This lid closes the rear electronics box of a spraying drone, 20,000 a year. Heights count from the box's milled rim, x and y from the aircraft's middle; all is symmetric about x = 0.

- Rim corners: (123, 222), (123, 179), (158, 179), (158, 306), (29.5, 338), (29.5, 394).
- Posts level with the rim, with pilot holes for 4.2 mm screws, which have a sealing ring under the head: x = ±70, y = 228; ±140, 185; ±152, 284; ±23.5, 372.5. Two more at ±58, 325 take screws of the cover above, which pass through; the cover's feet stand on the lid there.
- Rim seal: sponge strip 3.3 mm wide and 3 high, to be pressed to 2.
- Battery socket: 110 x 27 mm, from y = 231 to 258, up to 18 mm high. A 4 mm shoulder round it at 11.7 mm carries a 1 mm gasket of solid rubber, 3.4 mm wide, to be pressed to 0.8. The socket's foot is 236 mm wide, from y = 236.5 to 248, and 3 mm high; the heads of its two screws, at x = ±112, reach 6.5 mm.
- The battery's plug comes down to 18.5 mm over the socket.

The box must breathe through a membrane plug for an 8 mm hole, and stay dry under a hose.

Two seals at two heights set the shape. A flat skirt lies 2 mm above the rim, and a hood rises from it. The hood's ceiling is at 12.5 mm, which would leave the socket's gasket its 0.8 mm if the ceiling stayed flat. Its top is at 15 mm, under the battery's plug. The window is 0.5 mm larger all round than the socket.

Glass-filled nylon, injection moulded at about 2.5 mm, gives all this in one piece.

The sponge lies in a groove 3 mm wide between two lips, so it is wedged and comes off with the lid. Collars 2 mm high round the screw holes land on the posts. The sponge's squeeze then doesn't depend on how hard someone turns the screws.

Between screws the sponge pushes the skirt up. Where it is widest, at the two wings, an upstand 9 mm high along the edge keeps it flat. The hood is drawn in round the two screws at its inner edge, so that a driver reaches them. The breather's hole is in the hood's top.

The ceiling doesn't stay flat. Solid rubber pressed by a fifth pushes with about 0.6 MPa, or 2 N on each millimetre of the gasket's length. The ceiling is 2.5 mm thick and 88 mm from wall to wall. Even with rigid walls and no window it would bow by 0.7 mm, and such a gasket has only 0.2 mm to give. It would hardly be pressed, and the box could leak at the socket. So the gasket's designer is asked for soft closed-cell sponge instead, 1.5 mm thick and just as wide. In the gap of 0.8 mm it is pressed by 0.7 mm. At about 0.05 MPa it pushes with only 0.17 N/mm, and bows the ceiling by a few tenths of a millimetre. Even a bow of 0.4 mm leaves it pressed by 0.3 mm, which is a fifth.

All ten screw holes lie inside the sponge. Rings under the heads seal the lid's own eight. At the cover's two, water could creep in under the cover's feet and along the screws. So these two holes have a 90° countersink on top, 8.3 mm wide, for an O-ring 4 x 1.5 that the cover's foot presses. Foot, cone and screw leave room for a cord of 1.2 mm, so the ring is squeezed by a fifth. The cover's designer is asked for a sealing ring under the heads of these two screws too. The model below shows no gasket or rings.

The part in build123d (millimetres):

```python
"""Rear lid. The box's rim lies at z = 562. Built toward -y; in the aircraft it is turned half round about z."""

import math
from build123d import *

BEAM_IN = 158
BEAM_OUT = 178
BEAM_TOP = 562
CLEAR_L = 4.6
CUT = Mode.SUBTRACT
Z = Vector(0, 0, 1)


def cos(a):
    return math.cos(math.radians(a))


def tan(a):
    return math.tan(math.radians(a))


def corners(x, y):
    return [(x, y), (-x, y), (-x, -y), (x, -y)]


def span(x0, x1, y0, y1):
    return [(x0, y0), (x1, y0), (x1, y1), (x0, y1)]


def sketch(points, r=0, inset=0, plane=Plane.XY, z=0):
    """A polygon with corners of radius r (or a point's own third number), moved in by inset."""
    flat = [Vector(p[0], p[1]) for p in points]
    turn = math.copysign(1, sum(a.cross(b).Z for a, b in zip(flat, flat[1:] + flat[:1])))
    bends = []
    for k, p in enumerate(flat):
        into, out = (p - flat[k - 1]).normalized(), (flat[(k + 1) % len(flat)] - p).normalized()
        p += Z.cross(into + out) * (turn * inset / (1 + into.dot(out)))
        radius = points[k][2] if len(points[k]) > 2 else r
        if not radius:
            bends.append([p])
            continue
        radius = max(radius - inset * math.copysign(1, turn * into.cross(out).Z), 0.3)
        half = into.get_angle(out) / 2
        crown = p + (out - into).normalized() * (radius / cos(half) - radius)
        bends.append([p - into * radius * tan(half), crown, p + out * radius * tan(half)])
    edges = []
    for here, after in zip(bends, bends[1:] + bends[:1]):
        if len(here) == 3:
            edges.append(Edge.make_three_point_arc(*here))
        edges.append(Edge.make_line(here[-1], after[0]))
    return plane.offset(z) * Face(Wire(edges))


def prism(points, z0, z1, r=0, plane=Plane.XY, inset=0, mode=Mode.ADD):
    return extrude(sketch(points, r, inset, plane, z0), abs(z1 - z0), dir=plane.z_dir * (z1 - z0), mode=mode)


def drafted(points, z0, z1, r=0, plane=Plane.XY, inset=0, draft=1, mode=Mode.ADD):
    """A prism that narrows from z0 to z1."""
    return loft([sketch(points, r, inset + abs(z - z0) * tan(draft), plane, z) for z in (z0, z1)], ruled=True, mode=mode)


def pin(start, end, d, draft=0):
    start, line = Vector(start), Vector(end) - Vector(start)
    if draft:
        return Solid.make_cone(d / 2, d / 2 - line.length * tan(draft), line.length, Plane(start, z_dir=line))
    return Solid.make_cylinder(d / 2, line.length, Plane(start, z_dir=line))


def boss(x, y, z0, z1, d, draft=1, mode=Mode.ADD):
    add(pin((x, y, z0), (x, y, z1), d, draft), mode=mode)


def bore(x, y, z0, z1, d, draft=0):
    boss(x, y, z0, z1, d, draft, CUT)


FOAM_GAP = 2
CHEEK_IN = 29.5
LEG_BOLT_X = (BEAM_IN + BEAM_OUT) / 2
COVER_WELLS = [(LEG_BOLT_X, -287), (58, -325)]
BLOCK_WING = -179
BLOCK_BACK = -222
BLOCK_SHOULDER = -306
BOOM_ROOT = -338
BOOM_END = -394
DECK_AT = -267
DECK_POSTS = [(x, DECK_AT + y) for x, y in corners(112, 26)]
LID_POSTS = [(s * x, y) for x, y in ((70, -228), (140, -185), (152, -284), (23.5, -372.5)) for s in (1, -1)]
BLOCK_POSTS = DECK_POSTS + [(s * COVER_WELLS[1][0], COVER_WELLS[1][1]) for s in (1, -1)]


def block_plan(stock):
    half = [(123, BLOCK_BACK, 5), (123, BLOCK_WING, 4), (BEAM_IN + stock, BLOCK_WING, 4), (BEAM_IN + stock, BLOCK_SHOULDER, 4), 
            (CHEEK_IN + stock, BOOM_ROOT, 1.5), (CHEEK_IN + stock, BOOM_END, 4)]
    return half + [(-x, y, r) for x, y, r in half[::-1]]


VENT_D = 8
LID_Z, LID_T = BEAM_TOP + FOAM_GAP, 2.5                    # the skirt's underside and its thickness
REAR_HOOD_TOP = 577
BREATHER = (-95, -285)
LID_LIPS, LID_GROOVES, LID_RIB = (-1.5, 4.2), (-0.2, 2.8), 9     # the edges of a lid's lips and groove, inward from the block's outline
SOCKET_Y = -DECK_POSTS[0][1]
SOCKET_TOP = 580
SOCKET_PLAN = span(-55, 55, -10, 17)


def hood(top, inset):
    """The raised middle of a lid, drawn in round the two screws at its back."""
    (x, y), back = LID_POSTS[0], BLOCK_BACK + LID_T - LID_LIPS[1]
    half = [(x - 6, back, 3), (x - 6, y - 5, 1), (x + 6, y - 5, 1), (x + 6, back, 3), (122.8, back, 6), (122.8, -308, 6), (80, -317, 20)]
    return drafted(half + [(-u, v, r) for u, v, r in half[::-1]], LID_Z, top - inset, inset=inset, mode=Mode.PRIVATE)


top = REAR_HOOD_TOP
opening = prism([(x, -SOCKET_Y - y) for x, y in SOCKET_PLAN], LID_Z, SOCKET_TOP, 3, inset=-0.5, mode=Mode.PRIVATE)

(outer, inner), low = LID_LIPS, BEAM_TOP + 0.4
with BuildPart() as part:
    prism(block_plan(0), low, LID_Z + LID_T, inset=outer)
    prism(block_plan(0), low, LID_Z, inset=inner, mode=CUT)
    add(prism(block_plan(0), low, LID_Z, inset=LID_GROOVES[0], mode=Mode.PRIVATE) - prism(block_plan(0), low, LID_Z, inset=LID_GROOVES[1], mode=Mode.PRIVATE), mode=CUT)
    for s in (1, -1):   # an upstand keeps each wing flat between its screws
        edge, end, t = BEAM_IN - outer - 0.3, BLOCK_WING - outer - 0.3, LID_T - 0.1
        rib = [(128, end, 0), (edge, end, 5.2), (edge, BLOCK_SHOULDER + 5, 0), (edge - t, BLOCK_SHOULDER + 5, 0), (edge - t, end - t, 5.2 - t), (128, end - t, 0)]
        drafted([(s * x, y, r) for x, y, r in rib], LID_Z + LID_T, LID_Z + LID_T + LID_RIB)
    add(hood(top, 0))
    add([hood(top, LID_T), opening, pin((*BREATHER, top), (*BREATHER, top - LID_T), VENT_D)], mode=CUT)
    for x, y in LID_POSTS + BLOCK_POSTS[4:]:
        boss(x, y, LID_Z, BEAM_TOP, 6.2, 0)
        bore(x, y, BEAM_TOP, LID_Z + LID_T, CLEAR_L, -1)
    for x, y in BLOCK_POSTS[4:]:   # countersinks for O-rings 4 x 1.5 under the cover's feet
        bore(x, y, LID_Z + LID_T, LID_Z + LID_T - 2, 8.3, 45)

result = part.part
```
